We need the shaft that links a magnet rotor to the propeller of an underwater vehicle. It runs flooded with sea water at up to 2,000 rpm.

Positions are forward from the outer face of the aft bush. Two plain plastic bushes of 6 mm bore sit at 0 to 6 and 65 to 71, and a blind wall stands at 72.5. The rotor is cross-pinned at 31 and the propeller's hub at −8, each with a 3 mm grooved pin, 12 mm long. Both have 6 mm bores. An M5 locknut, 6.2 mm high, seats on the propeller's cap at −15 and holds it on. Thrust is taken by washers against hub and rotor, which allow 0.5 mm of end float.

The magnets slip at 0.9 N m, so the torque never exceeds that. Fifty a year.

Constant wetting rules out plain steel, and a slim round part with one thread is lathe work, so this is 316 bar, turned and then cross-drilled.

The journal is ground to 5.96 mm, which gives 0.04 mm of running clearance in the bushes. It stays one diameter from the thread to the far end, so rotor, bushes and hub all slide on.

The shaft is 92.5 mm long, from −22 to 70.5. That stops 2 mm short of the blind wall, more than the end float. The M5 thread is 8.5 mm long: it runs 1.5 mm past the nut's seat and shows 0.8 mm beyond the nut.

The pin holes are the weak sections. Each leaves a torsion modulus of about 24 mm³, so 900 N mm gives 38 MPa, low for 316. Chamfers at both ends help it into bushes and nut.

The part in build123d (millimetres):

```python
"""Propeller shaft, drawn forward along X from its aft end, which lies at -22 in the brief.

HUB_X, SHAFT_X, SHAFT_END and both pins' X count from a point 27 mm aft of the brief's datum.
"""

from build123d import *

HUB_X = 8
SHAFT_R, SHAFT_PLAY, SHAFT_X, SHAFT_END = 3, 0.02, 5, 97.5  # ground 0.04 under size for its plain bushes
SHAFT_THREAD, SHAFT_THREAD_L = 5, 8.5
PIN_D = 3
ROTOR_PIN_X = 58
DRIVE_PIN_X = HUB_X + 11  # through hub and shaft, under the propeller
SHAFT_OUTSIDE = [(0, 1.9), (0.6, SHAFT_THREAD / 2), (SHAFT_THREAD_L, SHAFT_THREAD / 2), (SHAFT_THREAD_L + 0.5, SHAFT_R - SHAFT_PLAY),
                 (SHAFT_END - SHAFT_X - 0.5, SHAFT_R - SHAFT_PLAY), (SHAFT_END - SHAFT_X, SHAFT_R - 0.5)]


def outline(points, plane=Plane.XY):
    """A face through points; a third number is the radius of the arc that ends there."""
    with BuildSketch(plane) as face:
        with BuildLine():
            for a, b in zip(points, [*points[1:], points[0]]):
                if len(b) > 2:
                    RadiusArc(a[:2], b[:2], b[2])
                else:
                    Line(a[:2], b)
        make_face()
    return face.sketch


def wall(outside, inside=0, plane=Plane.XY):
    """Half section of a turned piece; inside is an outline, or the radius of a plain bore."""
    if not isinstance(inside, list):
        inside = [(outside[0][0], inside), (outside[-1][0], inside)]
    if inside[-1][0] < outside[-1][0]:
        inside = [*inside, (outside[-1][0], 0)]
    return outline(outside + inside[::-1], plane)


def radial(x, r, clock=0):
    """A place at x and at radius r from the shaft's axis, whose z points outward."""
    return Rot(clock, 0, 0) * Pos(x, 0, r)


with BuildPart() as shaft:
    revolve(wall(SHAFT_OUTSIDE), Axis.X)
    with Locations(radial(DRIVE_PIN_X - SHAFT_X, 0, 90), radial(ROTOR_PIN_X - SHAFT_X, 0, 90)):
        Hole(PIN_D / 2)

result = shaft.part
```
